Each axle of a rover stands on two equal cross plates, one before and one behind the motors. They carry the body on the wheels. There are 800 a year, and the shop cannot weld.

Datum: rover's middle at axle height, on the face toward the motors; x across, h up, in mm.

- Floor underside at h 105: M5 bolts at x 0, ±85, 14 out from the datum face.
- Motor brackets: M5 at (±111, 33.5), (±132, 33.5), (±132, 2). In front, the brackets' first and last holes are 5.2. Wheels may lean by 1 degree at most.
- Side beams lie 0.8, a rivet nut's head, outside planes leaning 36 degrees inward from (±144, 49). They need M4 threads 13 and 33 up the slope, 11.5 out from the datum face.
- The middle 200 must stay clear below h 15.
- Loads per axle: 175 N upward on a wheel, 184 from the middle, or 175 N backward on each front wheel at axle height.

One folded plate does all of this. A top flange 24 mm deep bolts to the floor, and a 21 mm flange along each leg takes rivet nuts for the side beam. The legs lean at the beams' 36 degrees, and the arch between them rises to 63 mm above the axle, well clear of the 15 asked.

Upward load is easy: the legs are about 46 mm wide and see roughly 10 MPa. The backward knock bends the plate through its thickness. I estimate 185 MPa, still to be tested, so I take 2 mm S355 and not mild steel.

The two bracket holes furthest apart on each leg are 5.2 mm. With the same holes in the bracket, play of 0.2 mm each way at bolts 37.9 mm apart gives 0.6 degrees of lean. But an M5 thread may measure only 4.83 mm across; then the play is 0.37 mm each way and the lean 1.1 degrees, 0.1 over the limit. So the front brackets must be held upright with a square while their bolts are tightened. The third hole is a loose 5.8.

It is laser-cut, bent three times and powder coated. Three 4 mm holes lie above the arch.

CAD program (CadQuery, mm):

```python
"""Cross plate. The face toward the motor brackets lies on z = 0, with the origin at axle height."""

from math import cos, radians, sin, tan
import cadquery as cq

PLATE = 2
CLEAR = {2.5: 2.9, 3: 3.4, 4: 4.8, 5: 5.8}  # M4 and M5 are coarse, for the powder coat and the scatter of the bends
AXLE_Z = 95
FLOOR_Z = 200
FRAME_TOP = FLOOR_Z - AXLE_Z
LEG_ANGLE, LEG_X, KNEE_H, FOOT_H = 36, 144, 49, -9
ARCH_X, ARCH_H = 77, 63
ARCH_HOLE_X, ARCH_HOLE_H, ARCH_HOLE_D = (-72, 0, 72), 69, 4
LEG_BOLTS = ((111, 33.5), (132, 33.5), (132, 2))
FITTED_HOLE = 5.2  # masked from the coat; the two outer bolts of the three set the axle's camber
LEG_HOLES = (FITTED_HOLE, CLEAR[5], FITTED_HOLE)
LEG_FLANGE = 21
LEG_FLANGE_L = 62
RIVET_S = (13, 33)
RIVET_DEPTH = 11.5
RIVET_D = 6
TOP_FLANGE, TOP_FLANGE_X, TOP_BOLT_X, TOP_BOLT_DEPTH = 24, 98, (-85, 0, 85), 14


def polar(r, angle):
    return cq.Vector(r * cos(radians(angle)), r * sin(radians(angle)))


def flange(start, end, t, height, holes, hole):
    """A square bend along start-end, with the flat on its left, and a plain flange toward +z,
    with holes placed from the middle of the mould line."""
    a, b = cq.Vector(*start), cq.Vector(*end)
    middle, along = (a + b) * 0.5, (a - b).normalized()
    out = cq.Vector(0, 0, 1).cross(along)
    r, c = 2 * t, sin(radians(45))
    body = (
        cq.Workplane(cq.Plane(origin=middle, xDir=out, normal=along))
        .moveTo(0, 0)
        .threePointArc((r * c, r - r * c), (r, r))
        .lineTo(r, height)
        .lineTo(r - t, height)
        .lineTo(r - t, r)
        .threePointArc(((r - t) * c, r - (r - t) * c), (0, t))
        .close()
        .extrude((a - b).Length / 2, both=True)
        .faces(">Z")
        .edges(cq.selectors.ParallelDirSelector(out))
        .fillet(2)
    )
    drills = (
        cq.Workplane(cq.Plane(origin=middle + out * r, xDir=along, normal=out * -1))
        .pushPoints(holes)
        .circle(hole / 2)
        .extrude(t)
    )
    return body.cut(drills)


def mirrored(half):
    """A whole outline from its right half."""
    return [*half, *[(-x, y) for x, y in reversed(half)]]


def on_leg(s, out=0):
    """A point s up the slanted edge of the leg from its knee, and out from that edge."""
    return cq.Vector(LEG_X, KNEE_H) + polar(s, 90 + LEG_ANGLE) + polar(out, LEG_ANGLE)


def inner_edge(h):
    return ARCH_X + (ARCH_H - h) * tan(radians(LEG_ANGLE))


low, high, top = on_leg(0, -2 * PLATE), on_leg(LEG_FLANGE_L, -2 * PLATE), FRAME_TOP - 2 * PLATE
knee = on_leg(-2 * PLATE / tan(radians(LEG_ANGLE)), -2 * PLATE)

plate = (
    cq.Workplane("XY")
    .polyline(mirrored([(ARCH_X, ARCH_H), (inner_edge(FOOT_H), FOOT_H), (LEG_X, FOOT_H), (knee.x, knee.y), (high.x, high.y), (TOP_FLANGE_X, top)]))
    .close()
    .extrude(PLATE)
)
plate = plate.edges("|Z").edges("<Y").fillet(3)
plate = (
    plate.edges("|Z")
    .edges(cq.selectors.BoxSelector((-ARCH_X - 1, ARCH_H - 1, -1), (ARCH_X + 1, ARCH_H + 1, PLATE + 1)))
    .fillet(2)
)

holes = cq.Workplane("XY").pushPoints([(x, ARCH_HOLE_H) for x in ARCH_HOLE_X]).circle(ARCH_HOLE_D / 2).extrude(PLATE)
for (x, h), d in zip(LEG_BOLTS, LEG_HOLES):
    holes = holes.union(cq.Workplane("XY").pushPoints([(-x, h), (x, h)]).circle(d / 2).extrude(PLATE))
plate = plate.cut(holes)

top_flange = flange((TOP_FLANGE_X, top), (-TOP_FLANGE_X, top), PLATE, TOP_FLANGE, [(x, TOP_BOLT_DEPTH) for x in TOP_BOLT_X], CLEAR[5])
leg_flange = flange((low.x, low.y), (high.x, high.y), PLATE, LEG_FLANGE, [(LEG_FLANGE_L / 2 - v, RIVET_DEPTH) for v in RIVET_S], RIVET_D)

result = plate.union(top_flange).union(leg_flange).union(leg_flange.mirror("YZ"))
```
